- Seat for a coil spring on the tail of a robot's suspension arm.
- Datum: the arm's top face, on the spring's axis; z up.
- Arm: 24 wide, with a recess 20 across and 4.5 deep, and a 17 mm hole below it. Towards the wheel the top face curves upward with R10, starting 16 from the axis.
- Spring: 38 outside, 31 inside; its lower end rests at z = 6.
- A fixed upright post, 10 across, passes through. The arm pivots 223 ahead of the axis and 40 below the datum, and swings 3° upward before a rubber buffer begins to stop it. The post must stay untouched until 4°.
- That buffer, 25 outside, meets the seat's top at z = 10.
- Loads: 175 N from the spring, 650 N from the buffer in a shock.
- 400 a year.

The difficulty is the hole. As the arm swings, the seat tilts and shifts against a post that stays upright, and its top shifts most. At 4° the top moves 50 x sin 4° + 223 x (1 - cos 4°) = 4.0 mm, the pilot's lower end 3.1.

A straight 19 mm bore would leave under 0.5 mm of wall in the pilot, so the bore tapers: 17 mm at the bottom and 19 at the top. Round the post that gives 3.5 and 4.5 mm, enough for both. The buffer meets the top off centre, as the top has moved 2.9 mm by 3° and 4.0 by 4°. It bears on a crescent of about 200 mm², widest on the side away from the arm's pivot: 650 N over that is about 3 MPa on average.

The piece is turned from 6061-T6. A 19.9 mm pilot, 4 long, centres it in the recess. A 24 mm foot, 3 high, lifts the 38 mm flange over the arm's curve, which the flange would otherwise touch. A 30.5 mm spigot holds the spring in place.

CAD program (FreeCAD, mm):

```python
"""Spring seat. Its pilot sits in the rocker's tail; its bore widens upward, and clears the post with the buffer squeezed."""

import FreeCAD as App
import Part
from FreeCAD import Vector

ARM_T = 24
SPRING_D = 38
SPRING_WIRE = 3.5
SEAT_FOOT, SEAT_FLANGE, SEAT_SPIGOT, SEAT_BORE, SEAT_MOUTH, SEAT_PILOT_D, SEAT_PILOT, SEAT_PLAY = 3, 3, 4, 17, 19, 20, 4, 0.1
SPRING_SPIGOT_D = SPRING_D - 2 * SPRING_WIRE - 0.5


def section(points):
    """The half section (r, z) of a round piece."""
    corners = [Vector(r, 0, z) for r, z in points]
    return Part.Face(Part.makePolygon(corners + corners[:1]))


bore, pilot, spigot, top = SEAT_BORE / 2, (SEAT_PILOT_D - SEAT_PLAY) / 2, SPRING_SPIGOT_D / 2, SEAT_FOOT + SEAT_FLANGE
seat = section([(bore, -SEAT_PILOT), (pilot - 0.5, -SEAT_PILOT), (pilot, 0.5 - SEAT_PILOT), (pilot, 0), (ARM_T / 2, 0), (ARM_T / 2, SEAT_FOOT), (SPRING_D / 2, SEAT_FOOT),
                (SPRING_D / 2, top), (spigot, top), (spigot, top + SEAT_SPIGOT), (SEAT_MOUTH / 2, top + SEAT_SPIGOT)]).revolve(Vector(0, 0, 0), Vector(0, 0, 1), 360)

result = seat
Part.show(result)
```
